- Locate a 13 kg battery on the floor of a patrol robot, and keep it from sliding forward or back.
- Battery: 245 mm across the robot, 185 mm along it, 230 mm high, with edges rounded to 5 mm.
- Two clamps stop it from moving sideways or lifting. Their feet rest on this part, 3 mm thick, and reach 153 mm out from the battery's centre.
- The floor has M6 threads 143 mm to either side of that centre, and 50 mm in front and behind. The clamps' screws go into them.
- Other units start 99 mm in front of the centre and 100 mm behind it.
- Load: 1 g along the robot, for slopes, stops and knocks.
- Dry interior. 60 a year.

Sliding is the only movement left to stop, so a shallow channel does the job. It is 2 mm 5052 sheet, laser-cut, with one flange folded up in front of the battery and one behind.

There is 186 mm between the flanges, which gives the battery 0.5 mm on each side. Outside they measure 190 mm, so the tray ends 4 mm before the nearest unit. The 2 mm inner bends clear the battery's 5 mm edges, and it sits flat.

At 1 g the battery pushes with 128 N. If all of that acts at the top of a 25 mm flange, the bend sees 128 × 21 / 163 = 16 MPa over the battery's width.

The tray is 306 mm long, so it lies under the whole of both clamp feet and they stand level. Four 6.6 mm holes let the clamps' own screws hold it down.

CAD program (CadQuery, mm):

```python
"""Battery tray."""

import cadquery as cq

SKIN = 2
BATTERY = (245, 185, 230)
CLAMP_FOOT = 153
CLAMP_SCREWS = (143, 50)
CLEAR = {2: 2.4, 3: 3.4, 4: 4.5, 5: 5.5, 6: 6.6, 8: 9, 10: 11}

y = BATTERY[1] / 2 + 0.5 + SKIN

inside = (
    cq.Workplane("XY", origin=(0, 0, SKIN))
    .box(2 * CLAMP_FOOT, 2 * (y - SKIN), 25, centered=(True, True, False))
    .edges("|X and <Z")
    .fillet(SKIN)
)

tray = (
    cq.Workplane("XY")
    .box(2 * CLAMP_FOOT, 2 * y, 25, centered=(True, True, False))
    .edges("|X and <Z")
    .fillet(2 * SKIN)
    .cut(inside)
    .faces("<Z")
    .workplane(origin=(0, 0, 0))
    .rarray(2 * CLAMP_SCREWS[0], 2 * CLAMP_SCREWS[1], 2, 2)
    .hole(CLEAR[6])
)

result = tray
```
